A lift carriage has an upper and a lower cross bar, on which attachments hang by hooks to ISO 2328 class 2. The lower bar is the upper one turned upside down.

- The hooked edges of the two bars are 407 mm apart. Each needs a lip 16 mm thick, flush with the front, behind which 12 mm hook fingers, 12.5 mm thick, can reach.
- A 20 mm round lug on the attachment locates it sideways, at the middle of the upper edge.
- Upper hooks, 60 mm wide, sit 175 mm either side of the middle. Each pulls forward with up to 12 kN. Lower hooks sit at 320 mm.
- Two upright brackets carry the bars from behind, at 244 to 264 mm either side.
- A hose bracket sits on the front, 430 to 440 mm from the middle.
- On the lower bar, the lifting chains' anchor sits on the back at the middle and pulls up with 12.7 kN.
- Painted, indoors. Four a year.

The standard fixes the hooked edge, and the rest is a beam. I saw S355 flat bar, 140 × 30 mm, to 880 mm, so that it just reaches the hose bracket's outer side. The edge is then milled.

A step 13 mm high and 14 mm deep along the back leaves the 16 mm lip. It clears the fingers by 1 mm below, and they stay within the bar's 30 mm thickness. A 21 mm notch through the lip at the middle takes the lug.

The hooks pull 79 mm inside the brackets: 12 kN × 79 mm = 0.95 kN m. At the notch, where 127 mm of height is left, that gives 50 MPa. On the lower bar the chains add 12.7 kN × 508 mm / 4 = 1.6 kN m on edge, or 20 MPa. The lip bends about its root with 12 kN at 7 mm, or 33 MPa over one hook's width.

Being symmetrical end to end, the bar serves above and below.

The part in build123d (millimetres):

```python
"""Carriage bar, lying on its front face: z runs to the back, and the hooked edge is on y = 0."""

from build123d import *

CARRIAGE_W = 880
BAR_H, BAR_T, LIP_T, LIP_H, NOTCH_W = 140, 30, 16, 13, 21
CUT = Mode.SUBTRACT


def block(x0, x1, y0, y1, z0, z1, mode=Mode.ADD):
    with Locations(((x0 + x1) / 2, (y0 + y1) / 2, (z0 + z1) / 2)):
        Box(abs(x1 - x0), abs(y1 - y0), abs(z1 - z0), mode=mode)


with BuildPart() as bar:
    block(-CARRIAGE_W / 2, CARRIAGE_W / 2, -BAR_H, 0, 0, BAR_T)
    block(-CARRIAGE_W, CARRIAGE_W, -LIP_H, 0, LIP_T, BAR_T, CUT)  # leaves the lip for class 2 hooks
    block(-NOTCH_W / 2, NOTCH_W / 2, -LIP_H, 0, 0, BAR_T, CUT)  # centre notch

result = bar.part
```
